A swivelling hose nozzle on a laboratory chiller needs a screwed collar that stops a pulled hose from drawing it out of its socket. Datum: the socket's shoulder, on the nozzle's axis, mm.

- Socket: shoulder Ø24. Above it an outside thread M18 × 1.5 ends at 13.5.
- Nozzle: a steel tube, Ø10, turning freely through the collar. Its bend begins 31.7 up, and the collar must stay below that.
- Retaining ring on the tube: 1 thick, lying on the socket's end. Its body is Ø13.2, its lugs reach 8.1 from the axis. It turns with the nozzle and must not be clamped.
- The collar goes on the tube before the ring.
- Pull along the axis: up to 100 N.
- Users unscrew it by hand to change the seals below.
- Splashes of water and glycol. Visible.
- Quantity: 4,000 a year.

The ring has to be held down without being gripped. The threaded bore is therefore 14.9 mm deep, while the ring's upper face lies at 14.5 mm. With the collar tight on the shoulder, 0.4 mm of play remains and the nozzle turns freely. The thread's core of 16.4 mm also clears the ring's lugs.

Above the bore a web of 3.1 mm takes the pull. At the edge of the ring's body, 100 N shears 2π × 6.6 × 3.1 = 129 mm², which is 0.8 MPa. The ring presses on the web with about 2 MPa. The hole in the web is 10.4 mm, 0.2 mm clear of the tube all round.

I mould it in acetal, which the ring can rub on without grease. At 4,000 a year a small mould with an unscrewing core pays and saves cutting each thread.

Outside, it continues the shoulder's 24 mm and narrows to 21 mm over its 18 mm height. That slope releases it from the mould. Were the outside smooth and round, though, the moulding would turn with the core as that unscrews, and wet fingers would slip on the collar. The outside therefore has twelve rounded flutes, 2 mm wide and 0.6 mm deep, that follow the slope and run out at the top; they leave 1.2 mm of wall outside the thread.

The part in CadQuery (millimetres):

```python
"""Collar."""

import cadquery as cq

NOZZLE_D = 10
SOCKET_D, SOCKET_FLANGE, COLLAR_H, COLLAR_TOP_D = 24, 8.5, 18, 21
SOCKET_TOP = 22
COLLAR_THREAD = 18
RING_T = 1
COLLAR_DEPTH = SOCKET_TOP + RING_T + 0.4 - SOCKET_FLANGE
FLUTES, FLUTE_R, FLUTE_DEPTH = 12, 1.2, 0.6  # each comes out 2 wide

bore = (
    cq.Workplane("XY")
    .circle(COLLAR_THREAD / 2)
    .extrude(COLLAR_DEPTH)
    .faces(">Z")
    .edges()
    .fillet(0.6)
)

collar = (
    cq.Workplane("XZ")
    .polyline([(0, 0), (SOCKET_D / 2, 0), (COLLAR_TOP_D / 2, COLLAR_H), (0, COLLAR_H)])
    .close()
    .revolve(360, (0, 0), (0, 1))
    .faces(">Z")
    .edges()
    .fillet(0.8)
    .cut(bore)
    .faces(">Z")
    .workplane(origin=(0, 0, COLLAR_H))
    .hole(NOZZLE_D + 0.4)
)

# The flutes hold the moulding while the core unscrews, and give wet fingers a grip.
# They lean with the outside, so that the mould releases them.
flute = (
    cq.Workplane(
        cq.Plane(
            origin=(SOCKET_D / 2 - FLUTE_DEPTH + FLUTE_R, 0, 0),
            xDir=(0, 1, 0),
            normal=((COLLAR_TOP_D - SOCKET_D) / 2, 0, COLLAR_H),
        )
    )
    .workplane(offset=-1)
    .circle(FLUTE_R)
    .extrude(COLLAR_H + 2)
)
for k in range(FLUTES):
    collar = collar.cut(flute.rotate((0, 0, 0), (0, 0, 1), (k + 0.5) * 360 / FLUTES))

result = collar
```
